A trolley's drive wheel is stacked from a hub, a bevel gear and this piece, which clamps the gear and carries the second tyre, 94 mm in bore and 6 mm wide, under 40 N of weight and up to 2.1 Nm. Measured outward from the gear's clamped face, the hub's 23 mm spigot ends at 4.5 mm, the rim of a fixed grease case 67 mm across ends at 0.5 mm, the tyre's outer side lies at 7 mm, and a fixed side plate begins at 7.5 mm, with a 20 mm boss on the axis that reaches in to 5 mm. Four M3 threads wait in the hub on a 31 mm circle; we need 20 a year.

The piece is round and has to run true with the hub, so I turn it from 6061-T6, with rim, gear seat and bore in one chucking. The rim is 94 mm across and 6 mm thick, as wide as the tyre.

A flat disc would rub on the grease case. A 40 mm boss therefore stands 1 mm proud toward the gear: it does the clamping and holds the rest 0.5 mm clear of the case. The 23 mm bore centres on the spigot and, further out, clears the fixed 20 mm boss by 1.5 mm all round.

The side plate is only 0.5 mm away, so the four M3 screws are countersunk. At 15.5 mm radius, 2.1 Nm puts about 34 N on each, which is little for an M3.

The model, in CadQuery:

```python
"""Wheel disc.

z starts at the middle of the wheel's width and runs outward; the gear's clamped face lies at z = 11.5.
"""

import cadquery as cq

CLEARANCE = {2: 2.4, 3: 3.4, 4: 4.5, 5: 5.5}
SUNK_HEAD = {3: 6.72, 4: 8.96, 5: 11.2}
LEAD_IN = 0.4
WHEEL_D = 100
WHEEL_W = 37
RIM_W = 6
TYRE_T = 3
WHEEL_HUB_D = 38
WHEEL_SPIGOT = 23
WHEEL_BOLTS = 31
CROWN_WEB = (8.5, 11.5)


def half_section(steps):
    """Half the section of a round piece about z, from (diameter, z) corners."""
    return cq.Workplane("XZ").polyline([(d / 2, z) for d, z in steps]).close()


def turned(outside, inside):
    """A turned piece from its outer and its inner (diameter, z) corners, both listed upward."""
    return half_section([*outside, *inside[::-1]]).revolve(360, (0, 0, 0), (0, 1, 0))


def rim_d(wheel_d):
    return wheel_d - 2 * TYRE_T


def wheel_disc_profile():
    edge, rim, boss = WHEEL_W / 2, rim_d(WHEEL_D), WHEEL_HUB_D + 2
    return ([(boss, CROWN_WEB[1]), (boss, edge - RIM_W), (rim, edge - RIM_W), (rim, edge)],
            [(WHEEL_SPIGOT + 2 * LEAD_IN, CROWN_WEB[1]), (WHEEL_SPIGOT, CROWN_WEB[1] + LEAD_IN), (WHEEL_SPIGOT, edge)])


disc = (
    turned(*wheel_disc_profile())
    .faces(">Z")
    .workplane(origin=(0, 0, 0))
    .polarArray(WHEEL_BOLTS / 2, 45, 360, 4)
    .cskHole(CLEARANCE[3], SUNK_HEAD[3], 90)
)

result = disc
```
